Twelve keys on a laboratory instrument's sloping panel have to be sealed against wet gloves and buffer, yet still be pressed and seen. From the middle of the key field, the 14 x 13 mm keys stand at x -63, -45, -27 and -9 in two rows at ±9.5 mm, at x 27, 45 and 63 in the lower row and at x 45 in the upper; their faces lie level with the panel's overlay, in openings 0.3 mm larger all round, and each moves 0.25 mm at 1.6 N. There is flat overlay for a piece of 160 x 60 mm, and 300 instruments are built a year, each with one.

A seal with no openings cannot leak at a key, so I lay one unbroken sheet over the whole field and let the fingers press through it. The keys move only 0.25 mm, which a thin film can follow by dishing.

Clear polyester 0.2 mm thick shows the keys' colours and stands up to buffer and wiping. A laser cuts it from sheet, so no die is needed.

The key openings span 140.6 x 32.6 mm. I make the foil 150 x 42 mm, which leaves a border of 4.7 mm on all four sides to glue to the overlay. Corners of 3 mm radius give a wiping cloth no point to lift. The adhesive must stay off the keys, or they would drag the foil back with them. How many presses the film survives has to be tested.

CAD program (CadQuery, mm):

```python
"""Keypad foil. Lies unbroken over all the keys and seals them; they are pressed through it.

The middle of the key field is at x = 89, y = 34; y runs up the slope, and z = 0 is the side glued to the overlay.
"""

import cadquery as cq

PANEL_MID = 34
FOIL_T = 0.2
KEYPAD_W = 150
KEYPAD_H = 42
KEY_FIRST, KEY_PITCH, KEY_ROWS = 26, 18, (PANEL_MID - 9.5, PANEL_MID + 9.5)
GREY_KEYS = [(KEY_FIRST + k * KEY_PITCH, s) for s in KEY_ROWS for k in range(4)]
BLUE_KEYS = [(KEY_FIRST + k * KEY_PITCH, KEY_ROWS[row]) for k, row in ((5, 0), (6, 0), (7, 0), (6, 1))]
KEYS = GREY_KEYS + BLUE_KEYS

result = (
    cq.Workplane("XY")
    .center((KEY_FIRST + max(KEYS)[0]) / 2, PANEL_MID)
    .rect(KEYPAD_W, KEYPAD_H)
    .extrude(FOIL_T)
    .edges("|Z")
    .fillet(3)
)
```
